This small part keeps a long, soft coil spring from buckling in a prosthetic knee, and guides the steel rod that runs up its middle. There are two per leg, 400 a year.

Datum: the top of the bronze floor on which the spring stands. The floor is 2 mm thick, with a 5 mm hole on the axis. The spring is 10.8 mm outside and 8.6 inside, and presses with up to 40 N. The rod is 3 mm thick. With the knee straight its tip is 12.8 mm above the floor, and up to 14.5 mm when the knee's stop gives; as the knee folds, it comes down through the hole. The nut above the spring then comes as low as 20 mm.

The rod slides 18 mm at each bend, with no grease. It should fit without fasteners, and be easy to change when the spring is.

A dry steel rod sliding millions of times wants a slippery plastic round it, so I turn the guide from acetal bar.

It stands 18.7 mm above the floor. The rod's tip is never higher than 14.5 mm, so at least 4.2 mm of rod is always inside, and the nut stops more than 1 mm short of the guide. The bore is 3.1 mm for the 3 mm rod, with a small lead-in at the top.

The outside is 8.2 mm, which supports the coils from within and leaves 0.2 mm each side. A flange 10.8 mm wide and 0.6 thick lies under the spring's last coil, so the spring itself holds the guide down. A 4.92 mm spigot, as long as the floor is thick, centres it in the hole. It lifts out by hand once the spring is off.

The model, in OpenSCAD:

```openscad
// Spring guide. Slips into the hole in the bronze floor; its spring holds it down.

$fn = 96;

EDGE = 0.5;
SLIP = 0.04;  // play of a slip fit on each side, taken off the spigot's radius
ASSIST_OD = 10.8;
GUIDE_D = 8.2;
GUIDE_BORE = 3.1;
GUIDE_L = 18.7;
GUIDE_FLANGE = 0.6;
GUIDE_SPIGOT = 5;
CRADLE_T = 2;

GUIDE = [
    [GUIDE_BORE / 2, -CRADLE_T],
    [GUIDE_SPIGOT / 2 - SLIP - 0.2, -CRADLE_T],
    [GUIDE_SPIGOT / 2 - SLIP, 0.2 - CRADLE_T],
    [GUIDE_SPIGOT / 2 - SLIP, 0],
    [ASSIST_OD / 2, 0],
    [ASSIST_OD / 2, GUIDE_FLANGE],
    [GUIDE_D / 2, GUIDE_FLANGE],
    [GUIDE_D / 2, GUIDE_L - EDGE],
    [GUIDE_D / 2 - EDGE, GUIDE_L],
    [GUIDE_BORE / 2 + 0.3, GUIDE_L],
    [GUIDE_BORE / 2, GUIDE_L - 0.3]
];

rotate_extrude()
    polygon(GUIDE);
```
